- Ties the left and right landing legs of a cargo drone together, so that they do not spread on touchdown. It also steadies the gas cylinders that hang just outboard of its ends.
- Datum: the brace's middle, on its axis, which runs level across the craft.
- At each end it enters the sleeve of a printed plastic tee. The sleeve begins 212 mm from the datum and its floor lies at 264 mm. It is 38 mm across outside and can be bored to suit, up to 30 mm.
- A level M5 bolt crosses each sleeve 230 mm from the datum.
- Hard landing: 520 N of tension, with 16 N m of bending in the vertical plane.
- 280 mm above the ground: wet grass, grit and knocks.
- Quantity: 100 a year.

Tension with some bending in a light craft calls for a tube. This one is 28 × 1.5 mm in 6061-T6, sawn to 527.6 mm so that it reaches both sleeve floors, and drilled in a jig so that the two bolt holes line up.

Bending gives 16,000 / 785 mm³ = 20 MPa and the pull adds about 4 MPa. The bolt holes run level, through the sides of the tube where vertical bending does least. Each M5 bolt presses on two walls: 520 / (2 × 5 × 1.5) = 35 MPa. Strength is ample everywhere.

With a 28.3 mm bore the tee keeps almost 5 mm of plastic round the brace. The tube is seated 52 mm deep, so the bending passes through the sleeve and leaves the bolt only the pull.

Black anodising protects it near the ground.

CAD program (FreeCAD, mm):

```python
"""Brace."""

import FreeCAD as App
import Part
from FreeCAD import Vector

X = Vector(1, 0, 0)
Y = Vector(0, 1, 0)
SIDES = (1, -1)
CLEAR = {3: 3.4, 4: 4.5, 5: 5.5, 6: 6.6, 8: 9}
RAIL_Z = 655
LEG_D = 30
SKID_X = 385
KNEE_X = 152
LEG_TOP_Y = {"front": -425, "rear": 260}
LEG_FOOT_Y = {"front": -820, "rear": 500}
BRACE_D, BRACE_WALL, BRACE_Z, BRACE_GAP, BRACE_BOLT = 28, 1.5, 282, 24, 58


def round_tube(d, bore, point, out, length):
    outer = Part.makeCylinder(d / 2, length, point, out)
    return outer.cut(Part.makeCylinder(bore / 2, length, point, out))


def leg_line(end):
    """Foot and knee of a right leg, where its straights would meet."""
    return Vector(SKID_X, LEG_FOOT_Y[end], LEG_D / 2), Vector(KNEE_X, LEG_TOP_Y[end], RAIL_Z)


def clamp_point(end):
    foot, knee = leg_line(end)
    return foot + (knee - foot) * ((BRACE_Z - foot.z) / (knee.z - foot.z))


BAR_X = clamp_point("front").x

half = BAR_X - BRACE_GAP
tube = round_tube(BRACE_D, BRACE_D - 2 * BRACE_WALL, Vector(-half, 0, 0), X, 2 * half)
holes = [
    Part.makeCylinder(CLEAR[5] / 2, 2 * BRACE_D, Vector(s * (BAR_X - BRACE_BOLT), -BRACE_D, 0), Y)
    for s in SIDES
]

result = tube.cut(holes)
Part.show(result)
```
